A camera head pans endlessly on a fixed spindle. This part joins the head's cast case to the two pan bearings and keeps rain out. Heights are from the top of the fixed foot, on the pan axis.

- Bearings 20 × 32 × 7 at 10 to 17 and 26 to 33 mm, with a 9 mm spacer between their outer rings.
- A lip seal, 22 × 35 × 7, runs on the spindle below them.
- The case's floor lies from 9 to 15 mm. It has a 48 mm bore and four 4.5 mm holes on a 58 mm circle, at 20, 90, 180 and 270°.
- A drive bracket passes 20.5 mm from the axis, from height 22 up; a worm wheel starts at 42.
- At 5 g the head pulls down with 350 N and tilts with 20 N m.
- Nothing may rub on the foot. 100 a year.

Case, bearings and seal must share one axis, so the neck is turned from a 6061 billet and anodised against the weather.

It drops into the case from inside. A 47.96 mm spigot centres it in the 48 mm bore, and a 68 mm flange, 6 mm thick, lies on the floor, bedded in sealant against the rain. Four M4 threads in the flange take screws from below, and the case hangs on these. The worst one takes at most 350/4 + 20/0.063 = 405 N, which is little for an M4. The flange's top, at 21 mm, stays 1 mm under the drive bracket.

Above it the body is 39 mm in diameter, 1 mm clear of that bracket, with 3.5 mm of wall round the 31.99 mm bearing seat. A 28 mm shoulder holds the outer rings from below. A groove at 33 mm takes a retaining ring above them, through which the head hangs on the bearings.

The seal's 35 mm seat opens at the lower end, 1 mm over the foot.

The model, in CadQuery:

```python
"""Pan neck. Its z counts from the ground: the top of the fixed foot lies at 799."""

import math
import cadquery as cq

B6804 = (20, 32, 7, 23.8)
CLIP_GROOVE, SEAL_W = 1.3, 7
FOOT_Z = (770, 799)
NECK_D = 48
CASE_FLOOR = 814
PAN_BEARINGS = (809, 825)
NECK_PCD = 58
SEAT = 0.01


def sin(a):
    return math.sin(math.radians(a))


def cos(a):
    return math.cos(math.radians(a))


def ring(pcd, angles):
    return [(pcd / 2 * cos(a), pcd / 2 * sin(a)) for a in angles]


def turn(profile):
    """Revolves a profile of (diameter, z)."""
    return cq.Workplane("XZ").polyline([(d / 2, z) for d, z in profile]).close().revolve(360, (0, 0), (0, 1))


NECK_ANGLES = (20, 90, 180, 270)
PAN_SEAL, PAN_CLIP = FOOT_Z[1] + 1.2, PAN_BEARINGS[1] + B6804[2]
NECK_FLANGE = CASE_FLOOR + 6

seat, low, top, seal = B6804[1] - SEAT, FOOT_Z[1] + 1, PAN_CLIP + 4, PAN_SEAL + SEAL_W
neck = turn([
    (35, low), (NECK_D - 0.04, low), (NECK_D - 0.04, CASE_FLOOR), (NECK_PCD + 10, CASE_FLOOR),
    (NECK_PCD + 10, NECK_FLANGE), (39, NECK_FLANGE), (39, top), (seat, top),
    (seat, PAN_CLIP + CLIP_GROOVE), (33.7, PAN_CLIP + CLIP_GROOVE), (33.7, PAN_CLIP), (seat, PAN_CLIP),
    (seat, PAN_BEARINGS[0]), (28, PAN_BEARINGS[0]), (28, seal), (35, seal),
])  # groove to DIN 472, for a ring without lugs

neck = neck.faces("<Z").edges(cq.selectors.RadiusNthSelector(0)).chamfer(0.5)
neck = neck.faces("<Z").edges(cq.selectors.RadiusNthSelector(-1)).chamfer(0.8)
neck = neck.edges(cq.selectors.RadiusNthSelector(-1)).chamfer(0.4)
neck = neck.faces(">Z").edges().chamfer(0.5)

holes = (
    cq.Workplane("XY", origin=(0, 0, NECK_FLANGE))
    .pushPoints(ring(NECK_PCD, NECK_ANGLES))
    .circle(4 / 2)
    .extrude(-6)
)
neck = neck.cut(holes)

result = neck
```
